This part closes the back-worn drive box of an assist suit against rain and dust (IP55). It carries none of the belt's pull. Datum: x from the spine, y up from the box's lower edge, z out from the base's back.

- Base rim, right half (x, y, corner radius): 106, 0, R26; 117, 22, R26; 121, 103, R60; 133, 144, R60; 135, 209, R14; 84, 250, R24. The left half mirrors it.
- The rim plane is at z 31 where y = 0 and leans 4 degrees toward the wearer at the top. A lip 1.3 thick and 3.5 high runs round it. The gasket inside the lip must end up 1.4 high.
- Seven 2.9 mm thread-forming screws come from the wearer's side. Their seats (x, y, z): 0, 228, 40; ±95, 34, 37; ±102, 118, 27; ±112, 192, 21.5.
- A belt guide's neck, 38 wide, leaves through the lower edge up to z 44.9. Behind the skirt the guide has a shoulder, 46 wide and up to z 48. It presses on a 2 mm foam seal that is glued inside the skirt round the neck, and leaves it 1.4 thick.
- Contents: gearbox to z 63 (x -61 to -21, y 26 to 104); leads to z 75 near y 118 and to z 69 near y 165; battery well to z 57 (x -21 to 65, y 139 to 207).
- Nothing beyond z 95.
- 1,000 a year.

The contents are tallest near the middle and low at the edges, so a flat lid would make the edges needlessly deep. I give the cover a skirt, a low brim and a raised crown whose roof peaks at z 84 at y 99. With a 2 mm wall that leaves more than 5 mm over the leads.

PC-ABS, injection moulded, suits a large thin shell at this volume. The skirt has 3 degrees of draft and the crown's flanks slope at 33 degrees, so the part leaves a plain two-part mould.

The skirt stands about 0.3 mm inside the base's lip and presses on the gasket. Seven bosses, 5.6 mm at their ends, reach down to the base's seats. They are hard stops, so the screws can't crush the gasket past 1.4 mm. Their holes are blind, which keeps the outside closed.

The cutout for the belt guide is open at the edge, so the cover drops over the neck. The top edge has a finger recess 56 mm wide.

The model, in CadQuery:

```python
"""Cover."""

import math
import cadquery as cq

LEFT, RIGHT = -1, 1
SIDES = (LEFT, RIGHT)
COVER_WALL = 2
SHELL = [(106, 0, 26), (117, 22, 26), (121, 103, 60), (133, 144, 60), (135, 209, 14), (84, 250, 24)]  # right half of the rim: x, y, radius
CROWN = [(97, 11, 22), (96, 239, 34)]  # right half of the crown's foot
RIM_Z, RIM_TILT = 31, 4
BRIM, BRIM_ACROSS, SKIRT_DRAFT = 23, 1000, 3  # BRIM_ACROSS: the radius of the brim's camber, whose axis lies BRIM_ACROSS - BRIM below the rim at y = 0; with the rim's tilt the brim stands 25.4 above the rim on the spine
CROWN_SLOPE, CROWN_EDGE, BRIM_EDGE = 33, 4.5, 3
ROOF = [(0, 61), (99, 84), (250, 68)]  # y, z: lower edge, crease, upper edge
ROOF_ACROSS, ROOF_SAGS, CREASE = 1200, (0.5, 1.5), 12
GRIP, GRIP_DEPTH = (56, 8), 5  # the recess in the cover's top edge
LIP = 1.3
LIP_PLAY = 0.4
GASKET_T = 2
GASKET_SQUEEZE = 0.6
DRAFT, ROOT = 1, 0.6  # ROOT: the radius at the foot of the bosses
COVER_SCREWS = [(0, 228, 40), *((side * x, y, z) for side in SIDES for x, y, z in ((95, 34, 37), (102, 118, 27), (112, 192, 21.5)))]  # z: where the base's well meets the cover's boss
PILOT = 2.3
EXIT_Z = 41
EXIT_SLOT = (32, 5)
EXIT_NECK = (38, 12.8)


def sin(angle):
    return math.sin(math.radians(angle))


def cos(angle):
    return math.cos(math.radians(angle))


def tan(angle):
    return math.tan(math.radians(angle))


def both(half):
    """An outline or path from its right half."""
    return [*half, *((-x, *rest) for x, *rest in reversed(half))]


def oblong(width, height, radius, x=0, y=0):
    return [(x + u * width / 2, y + v * height / 2, radius) for u, v in ((1, -1), (1, 1), (-1, 1), (-1, -1))]


def inset(corners, depth, least=0.5):
    """The counter-clockwise outline that lies depth inside this one."""
    points, moved = [complex(*c[:2]) for c in corners], []
    for k, (point, corner) in enumerate(zip(points, corners)):
        before, after = point - points[k - 1], points[(k + 1) % len(points)] - point
        before, after = before / abs(before), after / abs(after)
        point += depth * 1j * (before + after) / (1 + (after / before).real)
        moved.append((point.real, point.imag, max(corner[2] - math.copysign(1, (after / before).imag) * depth, least) if corner[2] else 0))
    return moved


def rounded(plane, corners):
    """A closed wire on a plane from corners (x, y, radius)."""
    points, marks = [cq.Vector(c[0], c[1]) for c in corners], []
    for k, (point, corner) in enumerate(zip(points, corners)):
        back, on = (points[k - 1] - point).normalized(), (points[(k + 1) % len(points)] - point).normalized()
        half, radius = math.degrees(back.getAngle(on)) / 2, corner[2]
        marks.append([point + back * (radius / tan(half)), point + (back + on).normalized() * (radius / sin(half) - radius), point + on * (radius / tan(half))])
    wire = cq.Workplane(plane).moveTo(marks[-1][2].x, marks[-1][2].y)
    for before, mark, corner in zip(marks[-1:] + marks, marks, corners):
        if (mark[0] - before[2]).Length > 1e-6:
            wire = wire.lineTo(mark[0].x, mark[0].y)
        if corner[2]:
            wire = wire.threePointArc(mark[1], mark[2])
    return wire.close().val()


def level(z):
    return cq.Plane((0, 0, z), (1, 0, 0), (0, 0, 1))


def tapered(*sections):
    """A solid with straight flanks through outlines, each given as (plane, corners)."""
    return cq.Workplane(obj=cq.Solid.makeLoft([rounded(plane, corners) for plane, corners in sections], True))


def drafted(corners, start, end, angle=DRAFT):
    """An outline drawn from z = start to end, narrowing on the way."""
    return tapered((level(start), corners), (level(end), inset(corners, abs(end - start) * tan(angle))))


def peg(x, y, d, start, end, angle=DRAFT / 2):
    """A boss or cored hole of diameter d at z = start, narrowing toward end."""
    height = abs(end - start)
    return cq.Workplane(obj=cq.Solid.makeCone(d / 2, d / 2 - height * tan(angle), height, cq.Vector(x, y, start), cq.Vector(0, 0, end - start)))


OUTLINE = both(SHELL)
SKIRT_IN = LIP + LIP_PLAY
SEATED = GASKET_T - GASKET_SQUEEZE
EXIT_MIDDLE = EXIT_Z - EXIT_SLOT[1] / 2


def rim(height):
    """The parting of base and cover, which leans toward the wearer at the top."""
    return cq.Plane((0, 0, RIM_Z + height), (1, 0, 0), (0, sin(RIM_TILT), cos(RIM_TILT)))


def creases(body, above):
    """The sharp edges that lie more than above over the rim."""
    shape, plane = body.val(), rim(above)

    def sharp(edge):
        middle = edge.positionAt(0.5)
        if plane.toLocalCoords(middle).z <= 0:
            return False
        faces = edge.ancestors(shape, "Face").Faces()
        return len(faces) == 2 and math.degrees(faces[0].normalAt(middle).getAngle(faces[1].normalAt(middle))) > 20

    return body.edges().filter(sharp)


def cover_form(wall):
    """The cover's outside, or the room that lies wall inside it: a skirt, a cambered brim and a faceted crown with a crease."""
    foot = SEATED - 3 * bool(wall)

    low, crease, high = ((y, z - wall / cos(10)) for y, z in ROOF)
    outline = (
        cq.Workplane("XY")
        .moveTo(*low)
        .sagittaArc(crease, ROOF_SAGS[0])
        .sagittaArc(high, ROOF_SAGS[1])
        .lineTo(high[0], 0)
        .lineTo(low[0], 0)
        .close()
    )
    profile = cq.Sketch().face(outline.val()).vertices(">Y").fillet(CREASE - wall).reset()
    axis = ROOF[1][1] - ROOF_ACROSS
    crown = (
        cq.Workplane("YZ")
        .placeSketch(profile)
        .revolve(16, (0, axis), (1, axis))
        .rotate((0, 0, axis), (0, 1, axis), -8)
        .intersect(tapered(*((rim(BRIM + rise), inset(both(CROWN), rise * tan(CROWN_SLOPE) + wall / cos(CROWN_SLOPE), 16 - wall)) for rise in (-10 - wall, 46))))
    )
    crown = creases(crown, BRIM - 6).fillet(CROWN_EDGE - wall)

    camber = cq.Workplane(rim(BRIM - BRIM_ACROSS)).transformed((90, 0, 0)).cylinder(900, BRIM_ACROSS - wall)
    form = tapered(*((rim(rise), inset(OUTLINE, SKIRT_IN + wall + (rise - SEATED) * tan(SKIRT_DRAFT))) for rise in (foot, BRIM + 5))).intersect(camber)
    form = creases(form, 8).fillet(max(BRIM_EDGE - wall, 1))
    form = form.union(crown)
    form = creases(form, 8).fillet(2.5 + wall)
    grip = inset(oblong(GRIP[0], 2 * GRIP[1], 3, 0, SHELL[-1][1]), -wall)
    return form.cut(tapered((rim(BRIM - GRIP_DEPTH - wall), grip), (rim(BRIM + 6), inset(grip, -0.5))))


def cover_hollow():
    hollow = cover_form(COVER_WALL)
    for x, y, z in COVER_SCREWS:
        hollow = hollow.cut(peg(x, y, 6.4, z + 45, z).cut(peg(x, y, PILOT + 0.1, z, z + 45, 0.6)))

    def on_boss(point):
        return any(PILOT < math.hypot(point.x - x, point.y - y) < 3.7 and point.z > z + 3 for x, y, z in COVER_SCREWS)

    hollow = hollow.edges().filter(lambda edge: all(map(on_boss, edge.positions((0, 0.3, 1))))).fillet(ROOT)
    return hollow.union(drafted(oblong(EXIT_NECK[0] + 0.8, 12, 0, 0, 2), RIM_Z - 2, EXIT_MIDDLE + EXIT_NECK[1] / 2))  # cutout for the belt guide


result = cover_form(0).cut(cover_hollow())
```
